This part closes the top of a toy robot's wheeled base and carries the body above. Datum: the robot's upright axis at the floor, y to the rear, z up, mm.

- Chassis: seam at z 13.5, a squarish oval 131 wide, from y -71.5 to 57. Its screw seats, 5.6 across, lie at z 25, at (±51, -31) and (±45, 36); 2.6 x 8 tapping screws come from below through 1.8 of floor.
- Body skirt: its inside at z 55 is about 45.7 to each side, 46.0 to the front and 44.2 to the rear. Its hem lies at z 53.5 at the sides and 54 at the rear, and dips to about 47.5 in front. Four tongues, 12 wide, lie at x ±17, z 55.6 to 57.9, and reach in to |y| 27.5. Each has a shoulder at |y| 35.
- Gearbox: rises through the top within x ±40, y 0 to 22.7.
- Front window piece: 89 wide at the seam, up to z 21.6, fitted from below.
- Lifting pull on the body: 90 N.
- 100,000 a year; the mould must open straight.

The cover has to hold four tongues down, yet leave the mould in one straight pull. It is injection moulded in white ABS and drawn upward.

Each tongue passes under a bridge, 5 mm deep and 1.6 mm thick, with a slot 12.3 wide at its top and 2.4 high. The deck is open beneath each bridge, so the core reaches its underside without a slide. Cavity and core shut on each other at the slot's two open ends, 2.4 mm high. Below a straight slot these faces would lean under 1°, where a shut-off needs 3° or more; at 100,000 a year they would rub, wear and flash. So the slot widens downward at 5°, and at the deck's top the opening is 2.4 x tan 5° = 0.2 larger at each end, from |y| 29.8 to 35.2. Its sides lean too, to 12.7 wide, or the core would shut upright where it stands out past the bridge's legs. With 90 N shared by four, a bridge carries 22.5 N over 12.3 mm: 22.5 x 12.3/8 = 35 N mm on a section modulus of 2.1 mm³, about 16 MPa.

The deck, at z 55.5, is cut away to y ±23 for the gearbox. The front window is open down to the seam, so the core forms that too, and a bead 1.3 wide and 0.5 proud frames it.

Four bosses come down to z 25 and take 6.2 mm of screw. Ribs tie them to the wall. The collar's root has a radius of 1.5 outside, and the crease 2 inside.

The part in FreeCAD (millimetres):

```python
"""Base cover."""

import math

import FreeCAD as App
import Part
from FreeCAD import Vector

FRONT, REAR = -1, 1                     # the sign of y toward the front and toward the rear
WALL, RIB, DRAFT = 1.6, 1.1, 0.7
CORNER = WALL / 2
SHUT_OFF = 5                            # lean of a face where cavity and core shut on each other
BIG = dict(pilot=2.08, boss=5.4)
SKIRT_FULL = 2.3
TONGUE_X, TONGUE_W, BRIDGE_Y = 17, 12, (30, 35)
BASE_Y, BASE_HALF, BASE_FULL = -3, (65.5, 68.5, 60), 3.2
SEAM_Z = 13.5
DECK_Z = 55.5
CREASE = [(0, 5, 23.4), (25, 4.8, 25), (45, 4.4, 32), (65, 3.6, 42), (85, 2.8, 48.5), (110, 3.2, 45.5), (135, 3.8, 36), (180, 3.8, 33)]  # angle from the nose, set-back, z
COLLAR_HALF, COLLAR_Z = (45.1, 45.4, 43.4), (45.5, 53, 53)                    # half width, front, rear; z at front, side, rear
COLLAR_ROOT, CREASE_INSIDE = 1.5, 2     # radii at the collar's root, under the skirt's hem, and inside the crease
STRIP = [(44.6, SEAM_Z), (41.6, 21.6, 3), (0, 20.8, 400)]
STRIP_BEAD = (1.4, 0.5)
BASE_SCREWS, BASE_JOINT = [(-51, -31), (51, -31), (-45, 36), (45, 36)], 25


def tan(degrees):
    return math.tan(math.radians(degrees))


def polar(r, degrees):
    return r * math.cos(math.radians(degrees)), r * math.sin(math.radians(degrees))


def between(table, at):
    """Straight-line reading of a table of rows whose first column rises."""
    a, b = next(((a, b) for a, b in zip(table, table[1:]) if at <= b[0]), table[-2:])
    return [p + (q - p) * (at - a[0]) / (b[0] - a[0]) for p, q in zip(a[1:], b[1:])]


def rect(u0, u1, v0, v1):
    return [(u0, v0), (u1, v0), (u1, v1), (u0, v1)]


def flipped(outline):
    return [(-p[0], *p[1:]) for p in outline[::-1]]


def whole(half):
    """A symmetric outline from its half toward +u."""
    return half + [p for p in flipped(half) if p[0]]


def contour(outline, h, inset=0):
    """A closed wire at height h of lines and arcs through corners (u, v) or (u, v, radius), moved inward by inset."""
    points = [Vector(p[0], p[1], 0) for p in outline]
    sense = math.copysign(1, sum(a.cross(b).z for a, b in zip(points, points[1:] + points[:1])))
    up = Vector(0, 0, h)
    corners = []
    for k, p in enumerate(points):
        come = (p - points[k - 1]).normalize()
        go = (points[(k + 1) % len(points)] - p).normalize()
        turn = math.atan2(come.cross(go).z, come.dot(go))
        left = Vector(-come.y - go.y, come.x + go.x, 0).normalize()
        tip = p + left * (sense * inset / math.cos(turn / 2)) + up
        r = outline[k][2] if len(outline[k]) > 2 else 0
        if r:
            r = max(r - inset * sense * math.copysign(1, turn), 0.2)
            run = r * abs(math.tan(turn / 2))
            corners.append([tip - come * run, tip + left * math.copysign(r / math.cos(turn / 2) - r, turn), tip + go * run])
        else:
            corners.append([tip])
    edges = []
    for c, following in zip(corners, corners[1:] + corners[:1]):
        if len(c) > 1:
            edges.append(Part.Arc(*c).toShape())
        edges.append(Part.LineSegment(c[-1], following[0]).toShape())
    return Part.Wire(edges)


def block(outline, h0, h1, draft=DRAFT, inset=0):
    """An outline drawn along z from h0 to h1, narrowing by the draft."""
    if not draft:
        return Part.Face(contour(outline, h0, inset)).extrude(Vector(0, 0, h1 - h0))
    return Part.makeLoft([contour(outline, h0, inset), contour(outline, h1, inset + abs(h1 - h0) * tan(draft))], True, True)


def turned(profile, u, v):
    """A profile of corners (radius, h) turned about a vertical axis through (u, v)."""
    points = []
    for r, h in profile:
        x, y = polar(r, 40)
        points.append(Vector(u + x, v + y, h))
    face = Part.Face(Part.makePolygon(points + points[:1]))
    return face.revolve(Vector(u, v, 0), Vector(0, 0, 1), 360)


def closed_edges(solid):
    """The edges that run all around a solid, from the lowest to the highest."""
    return sorted([e for e in solid.Edges if len(e.Vertexes) == 1], key=lambda e: e.CenterOfMass.z)


def ring(points):
    """A smooth closed wire through points."""
    curve = Part.BSplineCurve()
    curve.interpolate(Points=[Vector(*p) for p in points], PeriodicFlag=True,
                      Parameters=[float(k) for k in range(len(points) + 1)])
    return Part.Wire([curve.toShape()])


def oval_at(degrees, full):
    """The point of a unit oval which lies in a direction: full is 2 for a circle, more for a squarer one."""
    u, v = polar(1, degrees)
    r = (abs(u) ** full + abs(v) ** full) ** (-1 / full)
    return u * r, v * r


def post(screw, u, v, h, reach):
    """A boss that ends at h, and stands on a wall toward reach."""
    r = screw["boss"] / 2
    return turned([(0, h), (r, h), (r + (reach - h) * tan(DRAFT), reach), (0, reach)], u, v)


def pilot(screw, u, v, h, reach):
    r = screw["pilot"] / 2
    return turned([(0, h - 1), (r + 0.3, h - 1), (r + 0.3, h), (r + 0.03, h + 0.3), (r + 0.03 - (reach - h) * tan(0.6), reach), (0, reach)], u, v)


def web(u0, v0, u1, v1, h0, h1, t=RIB):
    """A rib between two points, t thick at its free edge h0."""
    n = Vector(v0 - v1, u1 - u0, 0).normalize() * (t / 2)
    return block([(u0 - n.x, v0 - n.y), (u1 - n.x, v1 - n.y), (u1 + n.x, v1 + n.y), (u0 + n.x, v0 + n.y)], h0, h1, -DRAFT)


ROUND = range(-180, 180, 10)            # directions from the nose


def base_point(a, inset):
    u, v = oval_at(a - 90, BASE_FULL)
    return (BASE_HALF[0] - inset) * u, BASE_Y + (BASE_HALF[1 if v < 0 else 2] - inset) * v


def base_ring(z, inset=0):
    return ring([(*base_point(a, inset), z) for a in ROUND])


def from_nose(a):
    return abs((a + 180) % 360 - 180)


def crease(a):
    """Set-back and height of the crease, evened out over its neighbours."""
    return [sum(v) / 5 for v in zip(*(between(CREASE, from_nose(a + k)) for k in (-12, -6, 0, 6, 12)))]


def collar_point(a, inset):
    u, v = oval_at(a - 90, SKIRT_FULL)
    return (COLLAR_HALF[0] - inset) * u, (COLLAR_HALF[1 if v < 0 else 2] - inset) * v, COLLAR_Z[1] + (COLLAR_Z[0] - COLLAR_Z[1]) * max(-v, 0) ** 1.4


def cover_body(wall=0):
    """Wall, crease, sloping top and collar; with a wall, the room inside them."""
    flat = {a: polar(1, a)[1] ** 2 for a in ROUND}      # the top is flatter at the sides, so its wall lies deeper there
    rings = [base_ring(SEAM_Z - 2, wall - 0.1), base_ring(SEAM_Z + 1.2, wall + 0.1),
             ring([(*base_point(a, crease(a)[0] + wall * 0.85), crease(a)[1] - wall * (0.65 + 0.15 * flat[a])) for a in ROUND]),
             ring([(*collar_point(a, wall)[:2], collar_point(a, 0)[2] - wall * (0.4 + 0.35 * flat[a])) for a in ROUND]),
             ring([(*collar_point(a, wall + 0.4)[:2], DECK_Z - wall) for a in ROUND])]
    return Part.makeLoft(rings, True, True)


def strip_block(grow=0):
    outline = whole([(STRIP[0][0] + 1.5, SEAM_Z - 4)] + STRIP[1:])
    return block(outline, 55, 82, 0, -grow).rotated(Vector(0, 0, 0), Vector(1, 0, 0), 90)


def cover_windows():
    """The slots under the bridges. They widen downward through the deck, so that the mould shuts on leaning faces at their open ends."""
    return [block(rect(x - TONGUE_W / 2 - 0.15, x + TONGUE_W / 2 + 0.15, side * BRIDGE_Y[0], side * BRIDGE_Y[1]), DECK_Z + 2.4, DECK_Z - 3, -SHUT_OFF)
            for x in (TONGUE_X, -TONGUE_X) for side in (FRONT, REAR)]


def cover_opening():
    outline = ring([(*collar_point(a, WALL + 0.7)[:2], DECK_Z - 3) for a in ROUND])
    return Part.makeBox(100, 46, 4, Vector(-50, -23, DECK_Z - 3)).common(Part.Face(outline).extrude(Vector(0, 0, 4)))


def cover_room():
    """The room inside the cover, rounded at the crease and under the deck."""
    room = cover_body(WALL)
    room = room.makeFillet(CREASE_INSIDE, [closed_edges(room)[2]])
    return room.makeFillet(CORNER, [closed_edges(room)[-1]])


body = cover_body()
cover = body.makeFillet(COLLAR_ROOT, [closed_edges(body)[3]])
cover = cover.fuse(cover_body(-STRIP_BEAD[1]).common(strip_block(STRIP_BEAD[0])))
cover = cover.cut(Part.makeBox(180, 180, SEAM_Z, Vector(-90, -90, 0)))
bridges = [block(rect(x - TONGUE_W / 2 - 1.9, x + TONGUE_W / 2 + 1.9, side * BRIDGE_Y[0], side * BRIDGE_Y[1]), DECK_Z - 0.5, DECK_Z + 4, 0.55)
           for x in (TONGUE_X, -TONGUE_X) for side in (FRONT, REAR)]   # bridges over the skirt's tongues
cover = cover.fuse(bridges)
cover = cover.cut(cover_room())
cover = cover.cut([strip_block(0.1), cover_opening()] + cover_windows())

bosses = [post(BIG, x, y, BASE_JOINT, 60) for x, y in BASE_SCREWS] + [web(x, y, x * 1.4, y * 1.2, BASE_JOINT + 1.5, 60) for x, y in BASE_SCREWS]
bosses = bosses[0].fuse(bosses[1:]).common(cover_body(WALL / 2))
cover = cover.fuse(bosses.Solids)

inside = cover_body(WALL)
pilots = []
for x, y in BASE_SCREWS:
    line = Part.makeLine(Vector(x, y, 0), Vector(x, y, 100)).common(inside)
    pilots.append(pilot(BIG, x, y, BASE_JOINT, max(p.Z for p in line.Vertexes) - 1))
cover = cover.cut(pilots)

result = cover
Part.show(result)
```
